This small pin sits on the leg of a swinging handle and drives a sheet slider. There are two in each transceiver: 100,000 a year.

Distances run inward from the leg's inner face, in millimetres. The leg itself is 0.5 stainless sheet with a 0.9 hole. The slider lies from 0.075 to 0.575 and has a slot 1.4 wide. The housing's side begins at 0.65, with an arc groove 1.4 wide whose floor is at 1.15. The pin must run in both, and the groove's ends stop the handle.

A 30 N finger pull at the handle puts up to 43 N sideways on each pin at the slider, or 39 N on its tip in the groove, 0.83 from the leg. The pin goes in from the inside, through the slider's slot, and must stay tight for the product's life.

A thread has no room in 0.5 sheet, so this is a shouldered rivet, cold headed from 304, which is ductile enough to be closed over afterwards.

The body is 1.2 in diameter and 1.0 long. It passes through the slider, enters the groove by 0.35 and stays 0.15 off its floor. In the 1.4 slots it has 0.1 of play on each side.

The tail is 0.9, to fill the leg's hole, and is riveted outside to a head 1.8 across and 0.35 high. The shoulder between the two diameters bears on the leg's inner face. With 39 N at 0.83, the pin pries about that shoulder's edge, 0.6 from the axis: 39 × 0.83 / 0.6 = 54 N of pull in the tail, or 85 MPa over 0.64 mm². The ends are rounded to 0.1.

The model, in CadQuery:

```python
"""Cam pin. Its shoulder, at z = 0, bears on the bail's inside, and its tail is riveted over outside."""

import cadquery as cq

SHEET = 0.5
CAM_HEAD = 1.8
CAM_HEAD_H = 0.35
CAM_D = 1.2
CAM_HOLE = 0.9
CAM_L = 1
CAM_PIN = [(CAM_HEAD, -SHEET), (CAM_HOLE, 0), (CAM_D, CAM_L)], -SHEET - CAM_HEAD_H, 0.1


def turned(steps, start=0):
    """A round piece along z from steps (diameter, z at which the step ends)."""
    outline = [(0, start)]
    for diameter, end in steps:
        outline += [(diameter / 2, outline[-1][1]), (diameter / 2, end)]
    return cq.Workplane("XZ").polyline(outline + [(0, end)]).close().revolve(360, (0, 0), (0, 1))


def pin(steps, start, corner):
    return turned(steps, start).faces("<Z or >Z").edges("%CIRCLE").fillet(corner)


result = pin(*CAM_PIN)
```
